The hollow base of a floor-standing robot is open underneath, and loose cables lie inside. We need a cover that keeps dust and splashed water out, to IP54, 300 a year.

Its seat is a machined ring on the underside of the base. The ring lies in a round recess of 604 mm diameter, and the opening inside it is 568 mm. Sixteen M4 threads, 9 mm deep, are evenly spaced on a 586 mm circle. A flat gasket of solid NBR rubber, 2 mm thick and 1.6 mm when squeezed, lies between seat and cover.

The floor is 10 mm below the seat, and nothing may touch it, screw heads included. The cover carries no load but its own weight, some 3 kg of cables that come to rest on it, and the gasket's pressure.

Height decides this one. The gasket takes 1.6 mm and an M4 cap head 4 mm of the 10 mm above the floor, which leaves 4.4 mm for the cover and for clearance. To press the gasket the cover must be a flat disc of 5 mm plate, so the heads are sunk into it by 3 mm, which leaves 2.4 mm free below them. Its middle has 3.4 mm below it, and sags by less than 0.2 mm under the cables and its own weight.

The disc is 602 mm across and drops into the 604 mm recess with 1 mm all round. Sixteen 4.5 mm holes match the threads, with 5.7 mm of metal outside each. The screws stand 114 mm apart, which is too far for thin sheet on solid rubber. To squeeze the 17 mm wide gasket by its 0.4 mm takes at least 0.7 MPa, and under that a strip of 1.52 mm sheet as wide as the gasket would bow by 5 mm between two screws. The rubber would be pressed only near the screws, and the cover would miss IP54.

In 5 mm plate the strip bows by 0.14 mm, so 0.26 mm of the squeeze is left midway between screws, and the joint is closed all round. Rubber twice as stiff would bow it by 0.28 mm, and would still be pressed there. The price is weight: 11.1 kg, where the thin sheet would weigh 3.4 kg.

Each screw's head sits in a counterbore, 8 mm wide and 3 mm deep, with 2 mm of steel under it. An M4 screw 10 mm long then reaches 6.4 mm into its thread.

It is laser cut from mild steel, counterbored with a stock cutter, and painted against splash.

The model, in build123d:

```python
"""Bottom cover. z = 0 is the side that lies on the gasket; +z points down to the floor."""

import math
from typing import NamedTuple
from build123d import *

PITCH = {3: 0.5, 4: 0.7, 5: 0.8, 6: 1, 8: 1.25, 10: 1.5, 12: 1.75, 16: 2}
TAP_DRILL = {3: 2.5, 4: 3.3, 5: 4.2, 6: 5, 8: 6.8, 10: 8.5, 12: 10.2, 16: 14}
CLEARANCE = {3: 3.4, 4: 4.5, 5: 5.5, 6: 6.6, 8: 9, 10: 11, 12: 13.5, 16: 17.5, 20: 22}
COUNTERBORE = {4: 8, 5: 9.5, 6: 11, 8: 14, 10: 17.5, 12: 20, 16: 26}
WAYS = {"+X": (1, 0, 0), "-X": (-1, 0, 0), "+Y": (0, 1, 0), "-Y": (0, -1, 0), "+Z": (0, 0, 1), "-Z": (0, 0, -1)}


def facing(way, x=0, y=0, z=0):
    """A plane through a point that looks along way. Its x is +X, or +Z on a plane that looks along X."""
    return Plane((x, y, z), x_dir=WAYS["+Z" if "X" in way else "+X"], z_dir=WAYS[way])


def polar(radius, angle):
    return radius * math.cos(math.radians(angle)), radius * math.sin(math.radians(angle))


def ring_of(count, radius, start=None):
    """Evenly spaced points; they straddle the x axis unless start is given."""
    return [polar(radius, (180 / count if start is None else start) + k * 360 / count) for k in range(count)]


class Holes(NamedTuple):
    """Holes of one size in a face. kind: "drill", "ream" or "tap"; sink: diameter and depth of a counterbore; fine: a fine thread's pitch."""
    face: Plane
    at: list
    d: float
    depth: float
    kind: str = "drill"
    through: bool = True
    sink: tuple = (0, 0)
    fine: float = 0

    @property
    def pitch(self):
        return self.fine or PITCH.get(self.d, 0)

    @property
    def tap_drill(self):
        return self.d - self.fine if self.fine else TAP_DRILL.get(self.d, 0)

    @property
    def drilled(self):
        """How deep the drill's full diameter goes."""
        return self.depth + (0 if self.through else {"tap": 2.5 * self.pitch, "ream": 1, "drill": 0}[self.kind])

    def places(self, lift=0):
        """Where the screws' heads bear."""
        return [self.face.location * Pos(u, v, lift - self.sink[1]) for u, v in self.at]


def clear(face, at, size, depth, sunk=0):
    return Holes(face, at, CLEARANCE[size], depth, sink=(COUNTERBORE[size], sunk) if sunk else (0, 0))


BOTTOM_R, BOTTOM_T, BOTTOM_BOLTS = 301, 5, ring_of(16, 293)  # the cover that closes the base from below; so thick that it presses the gasket between screws
BOTTOM_SINK = 3  # of the screws' heads, to keep them off the floor


def outline(points, on=Plane.XY):
    """A sketch through points (u, v), or (u, v, corner radius)."""
    with BuildSketch() as sketch:
        with BuildLine():
            Polyline([p[:2] for p in points], close=True)
        make_face()
        for u, v, *radius in points:
            if radius:
                fillet(sketch.vertices().sort_by_distance((u, v, 0))[0], radius[0])
    return on * sketch.sketch


def disc(radius, on=Plane.XY):
    with BuildSketch(on) as sketch:
        Circle(radius)
    return sketch.sketch


def turned(section, on=Plane.XY, mode=Mode.ADD):
    """Revolves a half section of points (radius, height) about the plane's normal."""
    return revolve(outline(section, Plane(on.origin, on.x_dir, -on.y_dir)), Axis(on.origin, on.z_dir), mode=mode)


def barrel(radius, start, end, on=Plane.XY, mode=Mode.ADD):
    return extrude(disc(radius, on.offset(start)), end - start, mode=mode)


def drill(*patterns):
    for holes in patterns:
        r, depth, (sink_d, sink) = holes.d / 2, holes.drilled if holes.kind == "ream" else holes.depth, holes.sink
        core = holes.tap_drill / 2 if holes.kind == "tap" else r
        mouth = [(sink_d / 2, 0.5), (sink_d / 2, -sink), (r, -sink)] if sink else [(r, 0.5)]
        foot = [(0, -depth)] if holes.through else [(core, -depth), (core, -holes.drilled), (0, -holes.drilled - core * math.tan(math.radians(31)))]
        with BuildPart(mode=Mode.PRIVATE) as tool:
            turned(list(dict.fromkeys([(0, 0.5), *mouth, (r, -depth), *foot])))
        add([holes.face.location * Pos(u, v) * tool.part for u, v in holes.at], mode=Mode.SUBTRACT)


BOTTOM_HOLES = clear(facing("+Z", z=BOTTOM_T), BOTTOM_BOLTS, 4, BOTTOM_T, BOTTOM_SINK)

with BuildPart() as cover:
    barrel(BOTTOM_R, 0, BOTTOM_T)
    drill(BOTTOM_HOLES)

result = cover.part
```
